Two wet mop pads, 134 mm across with a 32 mm hole, are scrubbed clean in a floor-cleaning station by turning at 180 rpm over this tray, which the user lifts out to rinse; 50,000 are needed a year. It lies in a well 284 mm wide and 145 deep. Measured from the middle of the well's front edge, at its floor, the pad centres are 67.5 to each side and 71 back, and the pads' underside is a plane 8 mm up that rises 8° rearward; a 10 mm drain pipe comes from the rear wall 40 up and ends 130 back, 1.5 above the floor, inside a loose strainer 21.6 wide; drying air enters through the rear wall 45 to 90 to each side, 13 to 30 up; and a float cage, 20 x 32 in plan, is centred 116 right and 123 back. Water reaches 70 °C and carries detergent.

Polypropylene stands hot water and detergent, and can be welded to a cage of the same plastic. I mould the tray with all its features on the open side, so it needs no slides.

Six radial ribs under each pad do the scrubbing. They run from 19 to 62 mm radius, inside the felt's ring, and their tops follow the sloping plane so that the pad touches along their whole length. The rim follows the slope too: about 7.6 mm high in front, just under the pads' plane, and 34 at the rear, where it catches spray.

The drain pipe is fixed, so a notch about 17 mm wide runs through floor and rear wall. The tray lifts and slides forward past the pipe, which draws from the well's own floor. Two notches in the rear wall, open at the top, let the drying air in. Low kerbs place the strainer and the float cage; the cage's kerb is open at both sides so that water reaches the float.

The model, in FreeCAD:

```python
"""Wash tray. It lifts out past the drain pipe, which stands in its notch and draws from the well's floor.
The origin lies 52 behind the middle of the well's front edge and 17.5 below the well's floor; x is to the right, y rearward, z up."""

import math
import FreeCAD as App
import Part
from FreeCAD import Vector

LEAST_DRAFT = 0.55
KERB, KERB_HIGH = 1.5, 3                    # sockets that locate small bought units
PLAY = 0.1                                  # across a seat that is glued or shut in
MOP_X = 67.5
MOP_Y = 105
TILT, DOCK_Y, DOCK_Z = 8, -85, 21           # slope of the pads' plane, and the point on it from which MOP_Y runs up the slope
TOWER_W = 312
BAY_Y = 96
PLATFORM_Z = 17.5
WELL_Y = -52
KERB_X = 142
DRYER_OUTLET = (45, 90, 30.5, 47.5)         # behind each mop
SUMP_AT = (0, 78)
SUMP_R = 8.5
TRAY_FLOAT, TRAY_FLOAT_SIZE = (116, 71), (20, 32, 16)                                  # the float cage's centre, and its width, length and height

UP = Vector(0, 0, 1)


def box(x0, x1, y0, y1, z, r=0, inset=0):
    """A rectangle at level z by its sides, with corner radius r, less an inset all round."""
    rounded = r > max(inset, 0)
    x0, x1, y0, y1, r = x0 + inset, x1 - inset, y0 + inset, y1 - inset, r - inset
    if not rounded:
        return Part.makePolygon([Vector(x0, y0, z), Vector(x1, y0, z), Vector(x1, y1, z), Vector(x0, y1, z), Vector(x0, y0, z)])
    corners = [(x1 - r, y0 + r, 270), (x1 - r, y1 - r, 0), (x0 + r, y1 - r, 90), (x0 + r, y0 + r, 180)]
    arcs = [Part.makeCircle(r, Vector(x, y, z), UP, a, a + 90) for x, y, a in corners]
    edges = []
    for k, arc in enumerate(arcs):
        before = arcs[k - 1]
        edges += [Part.makeLine(before.valueAt(before.LastParameter), arc.valueAt(arc.FirstParameter)), arc]
    return Part.Wire(edges)


def both(shape):
    """A shape and its mirror image across x = 0."""
    return [shape, shape.mirror(Vector(0, 0, 0), Vector(1, 0, 0))]


def prism(outline, wide, narrow, draft=LEAST_DRAFT):
    """The outline drawn from level `wide` to level `narrow`, where draft has made it smaller.
    outline(inset, z) is its wire."""
    inset = abs(narrow - wide) * math.tan(math.radians(draft))
    return Part.makeLoft([outline(0, wide), outline(inset, narrow)], True, True)


def ramp_z(y):
    return DOCK_Z + (y - DOCK_Y) * math.tan(math.radians(TILT))


def across(profile):
    """A side profile, drawn right across the station."""
    points = [Vector(-TOWER_W, y, z) for y, z in profile]
    return Part.Face(Part.makePolygon(points + points[:1])).extrude(Vector(2 * TOWER_W, 0, 0))


def sump(inset, z):
    """Round the drain's mouth, and open to the rear."""
    x, y = SUMP_AT
    r = SUMP_R + 0.3 - inset
    front = Part.makeCircle(r, Vector(x, y, z), UP, 180, 360)
    rear = Part.makePolygon([Vector(x + r, y, z), Vector(x + r, y + 40, z), Vector(x - r, y + 40, z), Vector(x - r, y, z)])
    return Part.Wire([front] + rear.Edges)


TRAY_Y, TRAY_WALL, TRAY_FLOOR = BAY_Y - 3, 2.2, PLATFORM_Z + 2


def plan(inset, z):
    return box(-KERB_X + 1, KERB_X - 1, WELL_Y + 0.7, TRAY_Y, z, 20, inset)


def float_foot(inset=0):
    wide, long, _ = TRAY_FLOAT_SIZE
    x, y = TRAY_FLOAT
    return Part.Face(box(x - wide / 2, x + wide / 2, y - long / 2, y + long / 2, TRAY_FLOOR, 6, inset))


part = prism(plan, PLATFORM_Z, 56)
part = part.cut(prism(lambda inset, z: plan(TRAY_WALL + inset, z), 56, TRAY_FLOOR))
part = part.common(across([(WELL_Y, 0), (BAY_Y, 0), (BAY_Y, ramp_z(BAY_Y) + 6), (WELL_Y, ramp_z(WELL_Y) - 0.6)]))

centre = Vector(MOP_X, DOCK_Y + MOP_Y * math.cos(math.radians(TILT)), 0)
under_ramp = across([(WELL_Y, 0), (BAY_Y, 0), (BAY_Y, ramp_z(BAY_Y)), (WELL_Y, ramp_z(WELL_Y))])
scrubber = prism(lambda inset, z: box(19, 62, -1.2, 1.2, z, 0, inset), TRAY_FLOOR, 48)
scrubbers = []
for a in range(30, 360, 60):
    placed = scrubber.rotated(Vector(0, 0, 0), UP, a).translated(centre)
    scrubbers += both(placed.common(under_ramp))
part = part.fuse(scrubbers).removeSplitter()

part = part.cut(prism(sump, 56, PLATFORM_Z))

# lets the dryer's air in
x0, x1, low, _ = DRYER_OUTLET
corners = [(x0, low - 0.5), (x1, low - 0.5), (x1 + 2, 56), (x0 - 2, 56), (x0, low - 0.5)]
outlet = Part.Face(Part.makePolygon([Vector(x, TRAY_Y - 4, z) for x, z in corners])).extrude(Vector(0, 4, 0))
lower = [e for e in outlet.Edges if abs(e.CenterOfMass.z - (low - 0.5)) < 0.01 and e.BoundBox.YLength > 1]
outlet = outlet.makeFillet(3, lower)
part = part.cut(both(outlet))

# locates the strainer
at = Vector(SUMP_AT[0], SUMP_AT[1], TRAY_FLOOR)
ring = Part.makeCylinder(25 / 2, KERB_HIGH, at).cut(Part.makeCylinder(22 / 2, KERB_HIGH, at))
strainer = both(ring.common(Part.makeBox(11, 11, KERB_HIGH, at + Vector(4, -15, 0))))

# the float's cage is welded in it
rise = Vector(0, 0, KERB_HIGH)
socket = float_foot(-KERB).extrude(rise).cut(float_foot(-PLAY / 2).extrude(rise))
# lets the cage fill and drain
gap = TRAY_FLOAT_SIZE[0] + 4 * KERB
socket = socket.cut(Part.makeBox(gap, 12, KERB_HIGH, Vector(TRAY_FLOAT[0] - gap / 2, TRAY_FLOAT[1] - 6, TRAY_FLOOR)))

part = part.fuse(strainer + socket.Solids).removeSplitter()

result = part
Part.show(result)
```
